Head of a robot's short mast: it carries a camera and steadies an antenna that stands on the mast's base.
- Datum: the mast's axis at its upper end, x to the rear, y to the robot's right.
- Mast: aluminium tube, 25 mm square outside and 21 mm inside, welded underneath.
- Camera: 38 g, on two M3 screws from below at (-21, ±9). Its body reaches from x = -32 to -6 and is 28 mm wide.
- The camera's 3 mm lead goes down into the tube through a 12 mm rubber grommet made for 4 mm plate.
- Antenna: omnidirectional, 5 GHz, in a plastic case of 20 mm diameter and 290 mm length. It is fastened at its foot, 206 mm below the datum, and passes upward at (56, -10). An aluminium collar, 30 mm outside, is welded on top round it and holds it with set screws.
- Rain, and jolts on stairs.
- Three are needed each year.

The grommet asks for 4 mm plate, and that thickness also suits the weld to the mast, so I cut the part from 4 mm 6061 like a simple flat bracket.

The plate is 56 × 44 mm and begins at x = -32, level with the camera's front. The camera screws are 8.5 mm outside the tube's wall, so a key reaches them from below. The lead's 12 mm hole is at x = 2. There it is wholly over the tube's opening, and the grommet's upper rim stays clear of the camera body.

It ends at x = 24, 22 mm short of the antenna's case, and has no wing for the collar. Wing and collar would put 4 + 32 = 36 mm of aluminium round the case, over half of the 60 mm wavelength, and a common antenna of this kind radiates along most of its length, so they would spoil its signal. Paint follows after welding.

I ask the collar's designer to replace it with an arm of 8 mm HDPE, whose 20.5 mm bore steadies the antenna. The arm lies on the plate from x = 12, clear of the grommet, and is held by two M3 screws through 3.4 mm holes in the plate at (18, ±16). They get washers under their heads and self-locking nuts, because HDPE creeps and stairs shake it. The nuts stay 3 mm clear of the tube's corners, which leaves room for the weld.

The model, in FreeCAD:

```python
"""Mast top."""

import FreeCAD as App
import Part
from FreeCAD import Vector

CLEARANCE = {2.5: 2.9, 3: 3.4, 4: 4.5, 5: 5.5, 6: 6.6, 8: 9}  # ISO 273 medium
MAST_PLATE = 4

MAST_CAMERA_X = -21
MAST_CAMERA_HOLES = 18
MAST_WAY_X = 2
ANTENNA_ARM_X, ANTENNA_ARM_HOLES = 18, 32  # a plastic arm steadies the antenna, so that no metal lies round it


def plain(d, depth, x, y):
    return Part.makeCylinder(d / 2, depth, Vector(x, y, 0))


def clear(size, depth, x, y):
    return plain(CLEARANCE[size], depth, x, y)


def pair(apart):
    return [-apart / 2, apart / 2]


part = Part.makeBox(56, 44, MAST_PLATE, Vector(-4 - 56 / 2, -44 / 2, 0))
part = part.makeFillet(6, [e for e in part.Edges if e.BoundBox.ZLength > MAST_PLATE / 2])

holes = [plain(12, MAST_PLATE, MAST_WAY_X, 0)]
holes += [clear(3, MAST_PLATE, ANTENNA_ARM_X, y) for y in pair(ANTENNA_ARM_HOLES)]
holes += [clear(3, MAST_PLATE, MAST_CAMERA_X, y) for y in pair(MAST_CAMERA_HOLES)]

result = part.cut(holes)
Part.show(result)
```
